This core carries the winding of a two-pole, 50 Hz induction motor of 120 W. It must stay put in an aluminium frame bored 80 H7 against a torque of 0.41 N m, though both may run 70 °C warmer than at assembly; a set screw in the frame backs up the fit. Inside it turns a rotor of 41.4 mm diameter and 62 mm core length, which needs an air gap of 0.3 mm. The winding lies in 16 equal slots; each must take 156 wires of 0.425 mm copper with less than half its area filled by copper, and the wires enter from the bore into film-lined slots, which film then closes toward the rotor. 3,000 are needed a year.

The flux alternates at 50 Hz, so the core is stacked from stamped 0.5 mm electrical steel, 124 sheets for 62 mm. The bore is 42 mm for the 0.3 mm gap.

The slots have a round floor of 3.7 mm radius and sides that leave parallel teeth 3.4 mm wide, so the flux density stays even along a tooth. The yoke behind them is 8.6 mm. Half a pole's flux corresponds to 8 × 3.4 / π = 8.7 mm of tooth, so teeth and yoke work about equally hard. A slot has 57 mm² for 22 mm² of copper, a fill of 39%. Its opening to the bore is 2 mm, and the tooth tips beside it hold the closing film.

The outside is 80.09 mm. When warm, the aluminium takes away 80 × 11e-6 × 70 = 0.06 mm of that 0.09 mm grip, which leaves 0.03 mm in the smallest bore and none in the largest. There the set screw holds the core.

The model, in CadQuery:

```python
"""Stator core."""

import math
import cadquery as cq

FRAME_BORE = 80
CORE_L = 62
STATOR_BORE = 42
SHRINK_FIT = 0.09
SLOTS = 16
SLOT_FROM = 22.2
SLOT_CENTRE = 27.7
SLOT_R = 3.7
SLOT_FLANK = (SLOT_CENTRE - SLOT_FROM) / math.cos(math.pi / SLOTS) - SLOT_R * math.tan(math.pi / SLOTS)


def slot_shape(r):
    """A stator slot along x: a round floor of radius r between parallel teeth."""
    lean = math.pi / SLOTS
    floor_x = SLOT_CENTRE - r * math.sin(lean)
    floor_y = r * math.cos(lean)
    mouth_x = floor_x - SLOT_FLANK * math.cos(lean)
    mouth_y = floor_y - SLOT_FLANK * math.sin(lean)
    return (
        cq.Workplane("XY")
        .moveTo(mouth_x, -mouth_y)
        .lineTo(floor_x, -floor_y)
        .threePointArc((SLOT_CENTRE + r, 0), (floor_x, floor_y))
        .lineTo(mouth_x, mouth_y)
        .close()
        .extrude(CORE_L)
    )


opening = cq.Workplane("XY").center(STATOR_BORE / 2, 0).rect(4, 2).extrude(CORE_L)
slot = slot_shape(SLOT_R).union(opening).val()
slots = cq.Workplane("XY").polarArray(0, 0, 360, SLOTS).eachpoint(lambda loc: slot.moved(loc))

result = (
    cq.Workplane("XY")
    .circle((FRAME_BORE + SHRINK_FIT) / 2)
    .circle(STATOR_BORE / 2)
    .extrude(CORE_L)
    .cut(slots)
)
```
